A robot's base has a small circuit board with two lithium cells that must be changed from outside, so we need a hatch that closes the opening and brings the board out with it. The opening in the 4 mm connector plate is 60 wide and 94 high. From its centre, four M3 threads in that plate lie at ±24 across and ±53 up. The board is 56 by 90, and hangs inside on four bought hexagon spacers with M3 studs 4 mm long, at ±23.5 and ±40.5. A flat rubber gasket goes under the hatch. Neighbouring screw heads and the plate's edges leave a space 72 wide and 130 high. It sits in welding spatter and dust, and we make 600 a year.

The hatch has two jobs, closing the window and carrying the board, and one flat plate does both. I laser-cut it from 4 mm mild steel. That thickness gives the spacers' 4 mm studs full thread in the plate itself, so nothing has to be welded or pressed in.

The outline is 66 by 118 with 4 mm corners. It overlaps the window by 3 mm at the sides and 12 mm at the ends, where the four 3.4 mm screw holes lie outside the opening. The gasket has a land all round. The four M3 threads for the spacers fall inside the window, and the 56 by 90 board passes it with 2 mm to spare on every side.

The threads are tapped in a jig, then masked while the plate is powder coated against spatter and rust.

The model, in CadQuery:

```python
"""Battery hatch."""

import cadquery as cq


def grid(u, v):
    """Four places, u and v to each side of the middle."""
    return [(-u, -v), (u, -v), (u, v), (-u, v)]


CLEAR = {3: 3.4, 4: 4.5, 5: 5.5, 6: 6.6, 8: 9, 10: 11, 12: 13.5, 14: 15.5}
PLATE = 4
BOARD_SCREWS = grid(23.5, 40.5)
HATCH = (66, 118, 4)  # width, length, corner radius
HATCH_SCREWS = grid(24, 53)
HATCH_TAPS = [(3, BOARD_SCREWS)]  # the board and its cells come out on it

width, length, radius = HATCH
plate = (
    cq.Workplane("XY")
    .box(width, length, PLATE, centered=(True, True, False))
    .edges("|Z")
    .fillet(radius)
)

for size, points in [(CLEAR[3], HATCH_SCREWS)] + HATCH_TAPS:
    plate = plate.cut(cq.Workplane("XY").pushPoints(points).circle(size / 2).extrude(PLATE))

result = plate
```
